- Takes up the space between a robot's wrist body and the inner ring of its main bearing, so that the two can be clamped together.
- Measured from the wrist body's side face, the inner ring starts 4.1 mm out. The ring has a 30 mm bore and is 38 mm over its rim; the outer ring beyond that stands still.
- A gear hub of 29.99 mm passes through bearing and space into the body.
- The stationary fork has a 48 mm hole round this place.
- Four M4 screws inside the hub pull everything together with about 16 kN.
- The wrist must run true and without play. 100 a year.

The clamping force has to reach the inner ring and nothing else. A plain ring of C45, turned from bar, does that: 37 outside, 30.1 inside and 4.1 long.

At 37 it stays within the inner ring's 38 mm rim, so it can't touch the outer ring, and it clears the fork's hole by 5.5 mm all round. The 30.1 bore slips over the hub without centring on it, which leaves that job to the bearing.

All edges have 0.5 mm chamfers, so the faces really bear between 31.1 and 36, on 258 mm². The screws' 16 kN then gives 62 MPa, far below C45's yield. A separate ring also keeps the soft cast wrist body simple: its side can be milled flat, with no raised collar to machine round the bore.

The part in CadQuery (millimetres):

```python
"""Wrist shim."""

import cadquery as cq

LEAD_IN = 0.5
NIP = 0.1  # a clamped bearing ring stands so far out of its seat

result = (
    cq.Workplane("XY")
    .circle(37 / 2)
    .circle(30.1 / 2)
    .extrude(4 + NIP)
    .edges("%CIRCLE")
    .chamfer(LEAD_IN)
)
```
